- Job: moving jaw of a bench vise, with the slide that guides it; travels 150 mm towards -x.
- Datum, closed: swivel axis x = 0, bench z = 0.
- Tunnel: 54.3 mm wide, z = 40 to 98.3, roof from x = -62 to 64. Its floor and low side cheeks (below z = 70) reach x = -85.
- Nut inside the slide: 32 mm barrel on the screw's axis (z = 69), 26 mm foot on the tunnel floor.
- Screw: 20 mm shank; pushes through a 37 mm washer at x = -150. A 27 mm spring seats at x = -134; the parts behind it turn within 36 mm.
- Jaw plate: 150 x 22 x 9 mm, face x = -73.5, top z = 168, M6 screws at y = ±38, z = 157.
- Load: 10 kN on the plate.
- Work depth: 60 mm or more.
- 4,000 a year, low cost; filings about.

The grip acts 88 mm above the screw, so the slide must carry 880 N m. An inverted U, 54 x 58 mm, does this and roofs the screw against filings: 880 N m / 20,000 mm³ = 44 MPa of tension at its top. That suits grey iron, sand cast on its side round a channel core, then milled and drilled.

The channel has a 19 mm radius about the screw, which clears the nut by 3 mm and leaves 8 mm walls and a 10 mm roof. The slide ends at x = 189, so that 124 mm stays guided when fully open.

The neck is bent most where it leaves the slide; a 22 mm radius eases it there. The lower half of the slide's sides is milled on to x = -86, to pass between the cheeks. The front wall is 16 mm thick with a 20.5 mm hole. Depth above the slide is 70 mm.

The part in CadQuery (millimetres):

```python
"""Moving jaw."""

from math import hypot, radians, tan
import cadquery as cq

DRAFT, STOCK, BLEND = 1.2, 2.5, 3  # on all castings: degrees, what is left for machining, inside radii
SLOPE = tan(radians(DRAFT))
SHANK_LEAD_IN = 0.3
LIP_X = -85
SLIDE_W, SLIDE_END, NOSE_X, NOSE_W = 54, 189, -150, 52
FLOOR_Z = 40
SLIDE_H = 58
SLIDE_TOP, AXIS_Z = FLOOR_Z + SLIDE_H, FLOOR_Z + SLIDE_H / 2
NOSE_TOP = SLIDE_TOP - 0.5
CHANNEL_R, FRONT_WALL, SHANK_HOLE = 19, 16, 20.5
JAW_X = -73.5
JAW_W = 150
PLATE_T = 9
MOVING_BAR = 19
THROAT = 70
PLATE_H = 22
BAR_FRONT = 1.5
BAR_H = 31
JAW_TOP = SLIDE_TOP + THROAT
PLATE_Z = JAW_TOP - PLATE_H / 2
PLATE_SCREW_Y = 38
PLATE_TAP = 6
PLATE_DRILL_DEPTH = 15
HAUNCH_R, HAUNCH_AT, HAUNCH_H = 22, 16, 30  # the sweep from the slide up into the moving neck, where it is bent most
MILLED_X, RUN_OUT = JAW_X + 8, 9.5  # where the slide's milled sides run out into the haunch, and their radius
RELIEVED_X = LIP_X - 1  # their lower half is milled on to here, to pass between the cheeks
MOVING_NECK = [(114, 22, 64.5, 37, 37, 6), (128, 17, 59, 40, 38, 5.5), (140, 9.5, 51, 47, 43, 5.5),
               (152, 4.5, 40.5, 56.5, 53, 6.5), (161, 4.5, 28, 63, 62, 4.5), (166.5, 4.5, 18, 67, 67, 2.5)]


def slab(outline, width, corner=4, edge=2.5):
    """A cast block: its outline (x, z) lies on the parting plane, and it is drafted to both sides. corner: one radius, or one each."""
    radii = corner if isinstance(corner, list) else [corner] * len(outline)
    side = cq.Face.makeFromWires(cq.Wire.makePolygon(outline, close=True))
    for (x, z), radius in zip(outline, radii):
        vertex = min(side.Vertices(), key=lambda v: hypot(v.X - x, v.Y - z))
        side = side.fillet2D(radius, [vertex])
    parting = side.outerWire()
    outside = parting.offset2D(-width / 2 * SLOPE, "intersection")[0].moved(cq.Location((0, 0, width / 2)))
    half = cq.Solid.makeLoft([parting, outside]).moved(cq.Location(cq.Plane.XZ()))
    return cq.Workplane(obj=half).faces("<Y").edges().fillet(edge).mirror("XZ", union=True)


def oblong(x0, x1, z0, z1):
    return [(x0, z0), (x1, z0), (x1, z1), (x0, z1)]


def blend(body, feature, radius):
    """Join a feature to a casting, with a fillet along the new edges where they meet."""
    joined = body.union(feature)
    seam = cq.Compound.makeCompound(joined.edges().vals()).cut(*body.edges().vals(), *feature.edges().vals())
    return joined.newObject(seam.Edges()).fillet(radius)


def jaw_casting(neck, bar, bottom):
    """A jaw as cast, behind a gripping face at x = 0: a neck that flares up to the bar, on a column down to bottom."""
    levels = []
    for z, inner, outer, w_in, w_out, crown in neck:
        x = inner + w_in * SLOPE
        edges = cq.Wire.makePolygon([(outer - crown, w_out), (x, w_in), (inner, 0), (x, -w_in), (outer - crown, -w_out)]).Edges()
        for way in (1, -1):
            edges.append(cq.Edge.makeTangentArc(cq.Vector(outer, 0, 0), cq.Vector(-1.5 * SLOPE, way, 0),
                                                cq.Vector(outer - crown, way * w_out, 0)))
        level = cq.Face.makeFromWires(cq.Wire.assembleEdges(edges))
        level = level.fillet2D(4, [v for v in level.Vertices() if abs(v.Y) > 1])
        levels.append(level.outerWire().moved(cq.Location((0, 0, z))))
    jaw = cq.Workplane(obj=cq.Solid.makeLoft(levels))
    jaw = jaw.union(cq.Solid.extrudeLinear(jaw.faces("<Z").val(), cq.Vector(0, 0, bottom - neck[0][0])))
    top, low = JAW_TOP + STOCK + 1, JAW_TOP - BAR_H
    return blend(jaw, slab([(BAR_FRONT, low), (bar - 4, low), (bar, low + BAR_H / 2), (bar, top), (BAR_FRONT, top)],
                           JAW_W, 3, 1), 2)


def plate_seat():
    """What is machined off a jaw: its top, the step for the plate, and two tapped holes."""
    holes = (cq.Workplane("YZ", origin=(PLATE_T, 0, 0))
             .pushPoints([(-PLATE_SCREW_Y, PLATE_Z), (PLATE_SCREW_Y, PLATE_Z)])
             .circle(PLATE_TAP / 2).extrude(PLATE_DRILL_DEPTH))
    return (cq.Workplane("XZ")
            .polyline([(0, JAW_TOP - PLATE_H), (PLATE_T, JAW_TOP - PLATE_H), (PLATE_T, JAW_TOP), (30, JAW_TOP),
                       (30, JAW_TOP + 10), (0, JAW_TOP + 10)]).close()
            .extrude(JAW_W, both=True)
            .union(holes))


MOVING_FACE = cq.Location((JAW_X, 0, 0), (0, 0, 180))


def moving_jaw_casting():
    low, top, middle, knee = FLOOR_Z - STOCK, SLIDE_TOP + STOCK, JAW_X - 45, JAW_X - HAUNCH_AT
    slide = [(middle, low), (SLIDE_END, low), (SLIDE_END, top), (JAW_X + 12, top), (JAW_X + 3, NOSE_TOP), (knee, NOSE_TOP),
             (knee - HAUNCH_H / 2, NOSE_TOP + HAUNCH_H), (middle, NOSE_TOP + HAUNCH_H)]
    # the neck; the slide, with its stock and a rounded end that leads into the tunnel; the nose
    jaw = cq.Workplane(obj=jaw_casting(MOVING_NECK, MOVING_BAR, low + 1).val().moved(MOVING_FACE))
    for feature in (slab(slide, SLIDE_W + 2 * STOCK, [4, 6, 6, 4, HAUNCH_R, HAUNCH_R, 4, 4]),
                    slab(oblong(NOSE_X - STOCK, middle + 5, low + 0.2, NOSE_TOP), NOSE_W, 5.5, 4)):
        jaw = blend(jaw, feature, BLEND)
    return jaw


def channel():
    """The cored room in the slide, open below and behind."""
    mouth = CHANNEL_R + SLIDE_H * SLOPE
    return (cq.Workplane("YZ", origin=(NOSE_X + FRONT_WALL, 0, 0))
            .moveTo(-CHANNEL_R, AXIS_Z)
            .lineTo(-mouth, AXIS_Z - SLIDE_H)
            .lineTo(mouth, AXIS_Z - SLIDE_H)
            .lineTo(CHANNEL_R, AXIS_Z)
            .threePointArc((0, AXIS_Z + CHANNEL_R), (-CHANNEL_R, AXIS_Z))
            .close()
            .extrude(SLIDE_END - NOSE_X + 20)
            .faces("<X").edges("not <Z").fillet(3))


jaw = moving_jaw_casting().cut(channel()).cut(plate_seat().val().moved(MOVING_FACE))
for end, top in ((MILLED_X, SLIDE_TOP + 2 * STOCK), (RELIEVED_X, AXIS_Z)):  # the slide is milled all round
    jaw = jaw.cut(cq.Workplane("XY")
                  .pushPoints([((end + SLIDE_END) / 2, way * (SLIDE_W / 2 + RUN_OUT)) for way in (1, -1)])
                  .slot2D(SLIDE_END - end + 2 * RUN_OUT, 2 * RUN_OUT)
                  .extrude(top))
jaw = jaw.cut(cq.Workplane("XY", origin=(JAW_X, 0, SLIDE_TOP))
              .box(SLIDE_END - JAW_X + 1, 2 * SLIDE_W, 2 * STOCK, centered=(False, True, False)))
# the floor and the thrust face
jaw = jaw.intersect(cq.Workplane("XY", origin=(NOSE_X, 0, FLOOR_Z))
                    .box(SLIDE_END - NOSE_X + 1, 2 * JAW_W, 2 * THROAT, centered=(False, True, False)))
jaw = (jaw.faces("<X").workplane(origin=(NOSE_X, 0, AXIS_Z))
       .cskHole(SHANK_HOLE, SHANK_HOLE + 2 * SHANK_LEAD_IN, 90, depth=FRONT_WALL + 1))

result = jaw
```
